On a robot's telescopic tool drive, a ball-spline nut has to be fixed to the top of a carbon tube. The nut is 24 mm in diameter and 36 long, with a seat at mid-length for a 3 x 3 x 15 mm key whose floor is 10.5 mm from the axis. The tube measures 20 mm outside and 17 inside. Both share one axis, and the 13 mm shaft through the nut carries a guide ring of 16.8 mm that runs in the tube below it. Up to 34 N m passes from nut to tube, reversing at each pick, so there must be no play in rotation. The nut has to be replaceable; the tube need not come off. The whole part swings with the arms, so weight counts. 100 a year.

Nut above, tube below, one turned sleeve of 7075 round both: it is light, and the second chucking in soft jaws keeps the two bores in line.

The nut sits in a 24 mm bore against a shoulder, and a circlip over it lets it be changed. The key runs in a 3 mm keyway open at the top. At 34 N m it bears 34,000/12.75 = 2.7 kN. Of its 12 mm of straight flank the set screw's hole takes 2.6, which leaves about 9.4 x 1.5 mm, or 190 MPa, which 7075 stands. The M4 set screw presses on the key with some 2 kN, but by friction that holds only 0.15 x 2 x (13.5 + 12) = 8 N m. Against the full reversing torque only the fit keeps out play: the keyway, drawn 3 mm wide without a tolerance, must be cut to a tight push fit on its key, and the key must sit as tightly in the nut.

The tube is bonded 33 mm deep in a 20.3 mm socket, where the torque makes 1.6 MPa. Six 1.5 mm holes at its upper end let the epoxy be injected after the tube is in place. Between nut and tube the bore is 17.5 mm, wider than the guide ring.

Round the nut the sleeve is 32 mm across, with 4 mm of wall. Below, it tapers to 25 mm to save weight.

The part in OpenSCAD (millimetres):

```openscad
// Spline sleeve.

$fn = 96;
eps = 0.01;

SHAFT_TUBE = [20, 17];
BOND = 0.3;  // epoxy gap on the diameter
LEAD = 0.5;  // lead-in chamfers
SMALL_LEAD = 0.3;
SOCKET_D = 32;
SOCKET_NECK = 25;
SOCKET_LENGTH = 73;
SOCKET_TAPER = [43, 57];
KEY_SCREW_Z = 23;
SLEEVE_SOCKET = 33;
TUBE_CLEAR = 17.5;
GLUE_HOLE = 1.5;
GLUE_HOLE_Z = 41;
GLUE_TURNS = [20:60:320];
SPLINE_NUT = [24, 36];
CIRCLIP_GROOVE = [25.2, 1.3];
CIRCLIP_LAND = 1.8;
NUT_TOP = CIRCLIP_LAND + CIRCLIP_GROOVE[1];
NUT_KEY = [3, 15];
NUT_KEYWAY = 13.7;
NUT_KEYWAY_END = 31;

// Z = 0 is its upper end. The nut lies between a shoulder and a circlip.
module spline_sleeve_blank() {
    nut_r = SPLINE_NUT[0] / 2;
    nut_end = NUT_TOP + SPLINE_NUT[1];
    tube_r = (SHAFT_TUBE[0] + BOND) / 2;
    tube_end = SOCKET_LENGTH - SLEEVE_SOCKET;

    rotate_extrude()
        polygon([
            // outside, downwards
            [SOCKET_D / 2 - LEAD, 0],
            [SOCKET_D / 2, -LEAD],
            [SOCKET_D / 2, -SOCKET_TAPER[0]],
            [SOCKET_NECK / 2, -SOCKET_TAPER[1]],
            [SOCKET_NECK / 2, -SOCKET_LENGTH],
            // bore, upwards
            [tube_r + LEAD, -SOCKET_LENGTH],
            [tube_r, -SOCKET_LENGTH + LEAD],
            [tube_r, -tube_end],
            [TUBE_CLEAR / 2, -tube_end],
            [TUBE_CLEAR / 2, -nut_end],
            [nut_r, -nut_end],
            [nut_r, -SMALL_LEAD],
            [nut_r + SMALL_LEAD, 0]
        ]);
}

// A hole from the axis out through the wall, towards +x.
module radial_hole(d, z) {
    translate([0, 0, -z])
        rotate([0, 90, 0])
            cylinder(d = d, h = SOCKET_D / 2 + eps);
}

difference() {
    spline_sleeve_blank();

    // circlip groove
    translate([0, 0, -NUT_TOP])
        cylinder(d = CIRCLIP_GROOVE[0], h = CIRCLIP_GROOVE[1]);

    // keyway
    translate([0, -NUT_KEY[0] / 2, -NUT_KEYWAY_END])
        cube([NUT_KEYWAY, NUT_KEY[0], NUT_KEYWAY_END + eps]);

    // key screw
    radial_hole(4, KEY_SCREW_Z);

    for (turn = GLUE_TURNS)
        rotate([0, 0, turn])
            radial_hole(GLUE_HOLE, GLUE_HOLE_Z);  // the bond is injected here
}
```
